This is the upper surface of the right outer panel of a small aircraft's wing. We make 60 a year, can't laminate, and want cheap tooling.

Distances outboard are from the panel joint, and y is aft from the wing's root leading edge. The surface runs from 3.6 to 870 mm outboard. Its leading edge sweeps from y = 17 to y = 103, where it meets the lower skin on the chord plane. At the back it ends ahead of an aileron hinged at y = 215. That hinge line must be straight, 9.7 mm above the chord plane all along. The section's crown is 19 mm high at the joint and 14 at the outer end.

A carbon spar, ribs and stringers inside will be bonded to it and leave free widths of up to 32 mm behind the spar. In the sun it strains by 0.24% against the spar, and each g adds 0.03%. It must look smooth and take paint.

A large, shallow, smooth shell in small numbers is a job for vacuum forming. I use ABS, which forms, bonds and paints well. The sheet is drawn into a hollow tool, so the outside, which the air sees, takes the tool's shape, and variations in wall fall on the inside, where adhesive fills them.

The wall is 0.9 mm after drawing. Over a free width of 32 mm it buckles at about 3.75 × (0.9/32)² = 0.30%. Sun takes 0.24% of that and leaves room for 2 g; a thicker wall would gain margin but add mass far out on the wing.

The shell is trimmed just above the chord plane, which leaves 0.15 mm for the seam with the lower skin. At the back it stops at y = 214.5, half a millimetre ahead of the hinge. The section is scaled along the span so that its height at the hinge stays constant, which keeps the hinge line straight. There are no holes.

The part in FreeCAD (millimetres):

```python
"""Right upper skin."""

import math

import FreeCAD as App
import Part
from FreeCAD import Vector

TE, TE_HALF = 265, 1.2  # straight trailing edge and half its thickness
WING_SHAPE = (0.15, 0.24, 0.155, 0.22)  # upper side of the flat-bottomed 10% section
JOINT_LE = 17  # how far the leading edge has swept back at the panel joint
OUTER_START, OUTER_END = 3.6, 870  # skins of an outer panel, along its own span
OUTER_SWEEP = (46, 40)  # straight and cubic part of the leading edge's sweep
SKIN = 0.9
SEAM = 0.075
HINGE_Y = 215
HINGE_GAP = 0.5


class Foil:
    """The upper side of an aerofoil across x, from leading edge le to trailing edge te. hinge: (y, height above) that it is scaled to meet."""

    def __init__(self, le, te, shape, blunt, hinge=None):
        self.le, self.te, self.shape, self.blunt, self.scale = le, te, shape, blunt, 1
        if hinge:
            y, h = hinge
            edge = blunt * (y - le) / (te - le)
            self.scale = (h - edge) / (self.height(y) - edge)

    def height(self, y, inset=0):
        u = max((y - self.le) / (self.te - self.le), 0)
        a, b, c, d = self.shape
        bulge = math.sqrt(u) * (1 - u) * (a * (1 - u) ** 3 + 3 * b * u * (1 - u) ** 2 + 3 * c * u * u * (1 - u) + d * u ** 3)
        return self.scale * (self.te - self.le) * bulge + self.blunt * u - (inset * math.hypot(1, self.slope(y)) if inset else 0)

    def slope(self, y):
        return (self.height(y + 0.01) - self.height(y - 0.01)) / 0.02

    def points(self, x, inset):
        first, last = self.le + 1.1 * inset, self.te - 1.2 * inset
        ys = [first + (last - first) * (k / 12) ** 2 for k in range(1, 13)]
        return [Vector(x, first, 0), *(Vector(x, y, self.height(y, inset)) for y in ys)]

    def half(self, x, inset, past):
        """One side's section, run on with draft past the chord plane."""
        line = self.points(x, inset)
        a, b = line[0], line[-1]
        curve = Part.BSplineCurve()
        curve.interpolate(Points=line, Parameters=[float(k) for k in range(len(line))])
        rim = Part.makePolygon([b, Vector(x, b.y + past / 10, -past), Vector(x, a.y - past / 10, -past), a])
        return Part.Wire([curve.toShape(), *rim.Edges])


HINGE_TOP = Foil(JOINT_LE, TE, WING_SHAPE, TE_HALF).height(HINGE_Y)


def outer_foil(x):
    t = x / OUTER_END
    return Foil(JOINT_LE + OUTER_SWEEP[0] * t + OUTER_SWEEP[1] * t ** 3, TE, WING_SHAPE, TE_HALF, (HINGE_Y, HINGE_TOP))


def wing_half(inset=0, past=1, beyond=10):
    """The body under the upper skin of the panel, run on beyond its ends."""
    x0, x1 = OUTER_START - beyond, OUTER_END + beyond
    sections = [outer_foil(x).half(x, inset, past) for x in (x0 + (x1 - x0) * k / 6 for k in range(7))]
    return Part.makeLoft(sections, True, False, False, 8)


def make_left_upper_skin():
    limits = Part.makeBox(OUTER_END - OUTER_START, HINGE_Y - HINGE_GAP + 10, 40 - SEAM, Vector(OUTER_START, -10, SEAM))
    return wing_half().common(limits).cut(wing_half(SKIN, 2))


result = make_left_upper_skin().mirror(Vector(0, 0, 0), Vector(1, 0, 0))
Part.show(result)
```
